- Covers the open outer side of the left tower on a gait trainer, over a lift screw, its motor and moving cables.
- Datum: the tower's front at ground level; y rearward, z up.
- Two upright steel posts can carry it, their outer faces at y 2 to 22 and y 523 to 543.
- The rear panel's inner face is at y 543, and it is fitted first.
- The tower's floor begins at z 25, its lid at z 1680.
- It carries no machine load, but people brush against it and lean on it.
- It comes off for service by one person and has to be earthed by a welded tab.
- Hospital room, wiped down daily. One per machine, 20 a year.

A flat sheet does this job, without folds that would need setting on the brake. I use 2 mm S235: it takes the welded earth tab and a coat of paint that can be wiped. At 540.5 x 1654 mm it weighs 1.79 dm³ x 7.85 = 14 kg, which one person can still lift off.

The sheet starts level with the posts' front edges and stops 0.5 mm short of the rear panel, so it goes on and off without disturbing it. Another 1 mm is left under the lid.

Eight M4 screws hold it, four up the middle of each post at z 80, 590, 1100 and 1600. With about 500 mm between them the long edges stay down on the posts. Their holes are 4.5 mm, which lets the sheet settle square. Outline and holes are laser-cut together; the edges are broken on both sides, because hands hold them at every service.

The model, in CadQuery:

```python
"""Side panel."""

import cadquery as cq


def grid(us, vs):
    return [(u, v) for u in us for v in vs]


CLEAR = {3: 3.4, 4: 4.5, 5: 5.5, 6: 6.6, 8: 9, 10: 11, 12: 13.5}  # ISO 273 medium
TOWER_D = 545
TOWER_Z = (25, 1680)
PANEL_T = 2
POST_T = 20
POST_Y = (PANEL_T + POST_T / 2, TOWER_D - PANEL_T - POST_T / 2)
SIDE_SCREWS = grid(POST_Y, (80, 590, 1100, 1600))


def span(plane, us, vs):
    """A rectangle between two pairs of limits."""
    return (
        cq.Workplane(plane)
        .moveTo(sum(us) / 2, sum(vs) / 2)
        .rect(abs(us[1] - us[0]), abs(vs[1] - vs[0]))
    )


result = (
    span("YZ", (PANEL_T, TOWER_D - PANEL_T - 0.5), (TOWER_Z[0], TOWER_Z[1] - 1))
    .pushPoints(SIDE_SCREWS)
    .circle(CLEAR[4] / 2)
    .extrude(PANEL_T)
)
```
